- Inside the sealed back of a servo motor, a cable and a small connector pass through a window in a cast wall. This part holds both and keeps the cable off the edges.
- Datum: the wall's rear face, z = 0, rearward positive, with the window's centre as origin. y runs along the window.
- Window: 22 x 10 mm with round ends; wall 4 mm thick.
- Cable: 3.7 mm, at y = 6. It comes with a connector on each end, larger than the cable, and is already in place when this part goes in from the rear.
- Connector body: 5 x 7.5 mm, 10 long, at y = -4, its rear face at z = 2. A plug is pushed into it by hand from the front.
- A cover fitted later has a ring that comes down to z = 2 over one long side of the window.
- About 95 °C, with vibration but no spray.
- Yearly need: 3,000.

The cable can't be threaded through a closed hole because of its connectors, so the grommet has to open. I mould it in silicone, which stays supple at 95 °C. A 1.6 mm slit runs from the 3.7 mm cable hole out through the end. The cable snaps in through it and is held once the grommet sits in the window.

The body is 22.2 x 10.2, 0.2 over the window, and fills the wall's 4 mm. A 0.6 chamfer leads it in. Behind the wall a rim reaches 1 mm further all round and is 2 mm thick, so the cover's ring meets it at z = 2 and keeps the grommet from backing out.

The connector's hole is 4.9 x 7.4, 0.1 under its body each way, so rubber grips it while the plug is pushed in. Between the two holes 4.4 mm of rubber remains.

CAD program (build123d, mm):

```python
"""Harness grommet. Its rim lies on z = 0. The harness snaps in through the slit at its end, and the connector's body sticks in the rectangular hole."""

from build123d import *

REAR_WALL = 4
GROMMET_W = 10
GROMMET_L = 22
GROMMET_RIM, GROMMET_T, GROMMET_SLIT = 1, 2, 1.6  # the cover's spigot lies on its rim
HARNESS_D, HARNESS_AT, COUPLER_AT = 3.7, 6, -4  # places along the grommet
COUPLER = (5, 7.5, 10)

with BuildPart() as grommet:
    with BuildSketch():
        SlotOverall(GROMMET_L + 2 * GROMMET_RIM, GROMMET_W + 2 * GROMMET_RIM, rotation=90)
    extrude(amount=GROMMET_T)
    with BuildSketch():
        SlotOverall(GROMMET_L + 0.2, GROMMET_W + 0.2, rotation=90)
    extrude(amount=-REAR_WALL)
    chamfer(grommet.edges().group_by(Axis.Z)[0], 0.6)
    with BuildSketch():
        with Locations((0, HARNESS_AT)):
            Circle(HARNESS_D / 2)
            Rectangle(GROMMET_SLIT, GROMMET_L, align=(Align.CENTER, Align.MIN))
        with Locations((0, COUPLER_AT)):
            RectangleRounded(COUPLER[0] - 0.1, COUPLER[1] - 0.1, 0.6)
    extrude(amount=2 * REAR_WALL, both=True, mode=Mode.SUBTRACT)

result = grommet.part
```
